Two of these move the fingers of an electric gripper, one on each side of a pinion. Origin: the pinion's axis, on the floor of the way; x is the direction of travel.

- Pinion: module 1, 18 teeth, 20°, from 0.5 to 10.5 mm above the floor.
- Way: from y = −7.7 to −21.5 mm, open at both ends. Covers at 11 mm height leave a slot from y = −11.95 to −18.2; they are 6 mm thick.
- Finger: sits at 19 mm height over a 6 mm wide rib, with two M3 screws at x = 28.3 and 34.7, y = −15 when open. They enter 5 mm.
- Stroke: 25 mm toward −x, ended both ways by a 3 mm pin at x = 0, y = −15.5, standing 2.2 mm out of the floor.
- Force: 200 N at the teeth, 278 N at peak; 130 N at the fingertip, 63 mm above the floor.
- Greased, but open to dust and splashes. 14,000 a year.

Dust and water reach the teeth, so they must be both hard and rustproof: stainless steel 420, milled, with the teeth induction hardened.

The fingertip's force tilts the rack in its way, and length resists that. I make it 43 mm long, from x = −5 to 38. The body fills the way with 0.1 mm of play in height. Sideways, its back and the rib's inner face have 0.05 mm each. The 6 mm rib rises through the slot to the finger.

Twelve tooth gaps cover the 25 mm stroke and the pinion's contact beyond both ends. At peak a tooth root sees about 278 / (10 × 1 × 0.48) = 58 MPa. Along the top of the teeth 0.5 mm is relieved, so that hard edges don't scrape the cover. The underside of the teeth is relieved by 0.5 mm too, 2.4 mm wide, because at floor height their lower edges would scrape the floor of the way; that costs no contact, since the pinion starts 0.5 mm above the floor.

A groove 28 mm long and 3 mm deep in the underside runs over the stop pin: 28 less the pin's 3 gives the stroke. The ends have 0.4 mm chamfers, which keep sharp edges off the ways.

The model, in FreeCAD:

```python
"""Rack, drawn open. The floor of the way is at z = 97."""

from math import cos, pi, radians, sin, tan
import FreeCAD as App
import Part
from FreeCAD import Vector

HEAD_TOP = 108
RACK_FLOOR, RACK_Y, RIB_Y, RACK_X, RACK_TOP, RACK_EDGE, TEETH_RELIEF = 97, (8, 21.5), (12, 18), (-5, 38), 116, 0.4, (2.4, 0.5)
GEAR_MODULE = 1
PINION_TEETH = 18
BACKLASH = 0.08
SLIDE = 0.05
STROKE = 25
FINGER_FOOT = 7
FINGER_SCREWS = (28.3, 34.7)
FINGER_SCREW = 12
RIB_MID, RACK_SHOULDER, PITCH_R = sum(RIB_Y) / 2, HEAD_TOP - 2 * SLIDE, GEAR_MODULE * PINION_TEETH / 2
METRIC = {2.5: (0.45, 2.9, 4.5, 2), 3: (0.5, 3.4, 5.5, 2.5), 4: (0.7, 4.5, 7, 3), 5: (0.8, 5.5, 8.5, 4), 6: (1, 6.6, 10, 5), 8: (1.25, 8.5, 13, 6)}
DOWEL = 3


def slope(angle):
    return tan(radians(angle))


def polar(r, angle):
    return (r * cos(radians(angle)), r * sin(radians(angle)))


def circle_of(r, count, first=0):
    return [polar(r, first + 360 * k / count) for k in range(count)]


def on_top(points, z):
    """Seats on a face that looks up."""
    return [Vector(x, y, z) for x, y in points]


def outline(points):
    """A face through points."""
    return Part.Face(Part.makePolygon(points + points[:1]))


def drill(body, seats, d, depth, bore):
    """Drills the body at each seat; bore is a counterbore's diameter and depth."""
    down = Vector(0, 0, -1)
    tools = []
    for seat in seats:
        tools.append(Part.makeCylinder(bore[0] / 2, bore[1], seat, down))
        tools.append(Part.makeCylinder(d / 2, depth, seat, down))
        tools.append(Part.makeCone(d / 2, 0, d / 2 * slope(20), seat + down * depth, down))
    return body.cut(tools)


def tap_depths(m, engaged):
    """Depth of the thread and of its core hole, for a screw that goes in so far."""
    return round(engaged + 1.5 * METRIC[m][0] + 0.1, 1), round(engaged + 3.5 * METRIC[m][0] + 0.1, 1)


def tap(body, seats, m, engaged):
    thread, core = tap_depths(m, engaged)
    return drill(body, seats, round(m - METRIC[m][0] + 0.001, 1), core, (m, thread))


STOP_PINS = circle_of(RIB_MID + 0.5, 2, -90)
FINGER_HOLES = [(x, -RIB_MID) for x in FINGER_SCREWS]
RACK_GAPS = [(k + 0.5) * pi * GEAR_MODULE for k in range(-2, 10)]


def rack_section():
    back = SLIDE - RACK_Y[1]
    return [(back, RACK_FLOOR), (-RACK_Y[0], RACK_FLOOR), (-RACK_Y[0], RACK_SHOULDER), (-RIB_Y[0], RACK_SHOULDER), (-RIB_Y[0], RACK_TOP), (-RIB_Y[1], RACK_TOP),
            (-RIB_Y[1], RACK_SHOULDER), (back, RACK_SHOULDER)]


flank, deep = slope(20), 1.25 * GEAR_MODULE
half = pi * GEAR_MODULE / 4 + BACKLASH / 2

rack = outline([Vector(RACK_X[0], y, z) for y, z in rack_section()]).extrude(Vector(RACK_X[1] - RACK_X[0], 0, 0))
end_edges = [e for e in rack.Edges if min(abs(e.CenterOfMass.x - x) for x in RACK_X) < 0.01]
rack = rack.makeChamfer(RACK_EDGE, end_edges)

relief_y = -RACK_Y[0] - TEETH_RELIEF[0]
# keeps the hard teeth off the cover
rack = rack.cut(Part.makeBox(100, 5, 5, Vector(-50, relief_y, RACK_SHOULDER - TEETH_RELIEF[1])))
# and off the floor of the way
rack = rack.cut(Part.makeBox(100, 5, 5, Vector(-50, relief_y, RACK_FLOOR + TEETH_RELIEF[1] - 5)))

gap = outline([
    Vector(deep * flank - half, -deep, 0),
    Vector(half - deep * flank, -deep, 0),
    Vector(half + deep * flank, deep, 0),
    Vector(-half - deep * flank, deep, 0),
]).extrude(Vector(0, 0, HEAD_TOP - RACK_FLOOR))
rack = rack.cut([gap.translated(Vector(x, -PITCH_R, RACK_FLOOR)) for x in RACK_GAPS])

# the stop pin's groove ends the stroke both ways
r = (DOWEL + 0.4) / 2
y = STOP_PINS[0][1]
x0 = STROKE / 2 - (STROKE + DOWEL) / 2 + r
x1 = STROKE / 2 + (STROKE + DOWEL) / 2 - r
a, b = Vector(x0, y - r, RACK_FLOOR), Vector(x1, y - r, RACK_FLOOR)
c, d = Vector(x1, y + r, RACK_FLOOR), Vector(x0, y + r, RACK_FLOOR)
groove = Part.Wire([
    Part.LineSegment(a, b).toShape(),
    Part.Arc(b, Vector(x1 + r, y, RACK_FLOOR), c).toShape(),
    Part.LineSegment(c, d).toShape(),
    Part.Arc(d, Vector(x0 - r, y, RACK_FLOOR), a).toShape(),
])
rack = rack.cut(Part.Face(groove).extrude(Vector(0, 0, 3)))

rack = tap(rack, on_top(FINGER_HOLES, RACK_TOP), 3, FINGER_SCREW - FINGER_FOOT)

result = rack.removeSplitter()
Part.show(result)
```
